Background: this lid closes the service opening in a robot's sheet-steel deck, and carries what must stand on top. Rain, mud and hosing (IP65). Coordinates in mm from the opening's centre, x to the left, y to the rear.

The lid must:
- cover an opening of 338 × 505, corner radius 8;
- sit on sixteen M5 rivet nuts with heads 1 high, evenly spaced round a rectangle of 366 × 533, three gaps across and five along;
- squeeze a 1.5 thick foam tape on the deck;
- carry a mast with camera, about 2.5 kg and 550 tall, at (−142, 220.5), four M5 on a 58 circle, cable through the middle;
- carry a beacon at (−70, 108.5), four M5 on 92, with its cable;
- take an M12 aerial at (90, 193.5), an M12 vent at (130, −136.5) and an M22 stop button at (130, −56.5).

One per robot, 30 a year.

A flat steel sheet does it, because the rivet nuts' heads set the height: the lid stops on them and leaves the 1.5 mm tape squeezed to 1. Screwing down harder can't crush the seal.

The sheet is 3.04 mm thick. It must stay straight between screws up to 122 mm apart, and hold the mast without a frame. The mast helps by standing near a corner, its centre 41 and 46 mm from the two rows of rivet nuts that carry the lid there.

The lid laps the opening by 22 mm, which puts 8 mm of steel outside the screw centres. It measures 382 × 549 and weighs about 5 kg.

All holes are laser cut: 5.5 for M5, 12.5 for aerial and vent, 22.4 for the button, and 30 under mast and beacon for their cables. What stands on the lid is bedded in sealant, which keeps water out of these holes. Edges are brushed round before powder coating, since paint pulls thin on a sharp edge.

The part in FreeCAD (millimetres):

```python
"""Hatch. y is measured from the robot's origin: the opening's centre lies at x = 0, y = 216.5. The underside is z = 0."""

import math
import FreeCAD as App
import Part
from FreeCAD import Vector

CLEARANCE = {3: 3.6, 4: 4.5, 5: 5.5, 6: 6.6, 8: 9, 10: 11, 14: 15.5}
OPENING_HALF_W, OPENING_YS, HATCH_SCREW_OUT, HATCH_LAP, HATCH_T = 169, (-36, 469), 14, 22, 3.04  # battery, tray and track motors come out through the deck
STOP_AT, STOP_THREAD = (130, 160), 22  # on the hatch, in reach from beside the track
VENT_AT = (130, 80)
VENT_THREAD = (12, 10)
MAST_AT = (-142, 437)
MAST_FOOT = (72, 5, 58)
BEACON_AT = (-70, 325)
BEACON_PCD = 92
ANTENNA_AT = (90, 410)


def polar(r, angle):
    return r * math.cos(math.radians(angle)), r * math.sin(math.radians(angle))


def circle_of(pcd, count, start=0):
    return [polar(pcd / 2, start + 360 * k / count) for k in range(count)]


def drill(shape, points, d, depth):
    """Holes into the underside."""
    return shape.cut([Part.makeCylinder(d / 2, depth, Vector(x, y, 0)) for x, y in points])


def around(centre, points):
    return [(centre[0] + x, centre[1] + y) for x, y in points]


def frame_of(x, y, across, along):
    """Evenly round a rectangle of those half sizes, in that many gaps."""
    return [(x * (2 * i / across - 1), y * (2 * k / along - 1)) for i in range(across + 1) for k in range(along + 1) if i in (0, across) or k in (0, along)]


def opening(margin, thickness):
    """The deck's opening, grown by a margin."""
    half_w = OPENING_HALF_W + margin
    front, rear = OPENING_YS[0] - margin, OPENING_YS[1] + margin
    plate = Part.makeBox(2 * half_w, rear - front, thickness, Vector(-half_w, front, 0))
    corners = [e for e in plate.Edges if e.BoundBox.ZLength > thickness / 2]
    return plate.makeFillet(8, corners)


def hatch_screws():
    front, rear = OPENING_YS
    return around((0, (front + rear) / 2), frame_of(OPENING_HALF_W + HATCH_SCREW_OUT, (rear - front) / 2 + HATCH_SCREW_OUT, 3, 5))


HATCH_SCREWS, MAST_SCREWS, BEACON_SCREWS = hatch_screws(), around(MAST_AT, circle_of(MAST_FOOT[2], 4, 45)), around(BEACON_AT, circle_of(BEACON_PCD, 4, 45))

hatch = opening(HATCH_LAP, HATCH_T)
hatch = drill(hatch, HATCH_SCREWS + MAST_SCREWS + BEACON_SCREWS, CLEARANCE[5], HATCH_T)
hatch = drill(hatch, [MAST_AT, BEACON_AT], 30, HATCH_T)
hatch = drill(hatch, [ANTENNA_AT], 12.5, HATCH_T)
hatch = drill(hatch, [VENT_AT], VENT_THREAD[0] + 0.5, HATCH_T)
hatch = drill(hatch, [STOP_AT], STOP_THREAD + 0.4, HATCH_T)

result = hatch
Part.show(result)
```
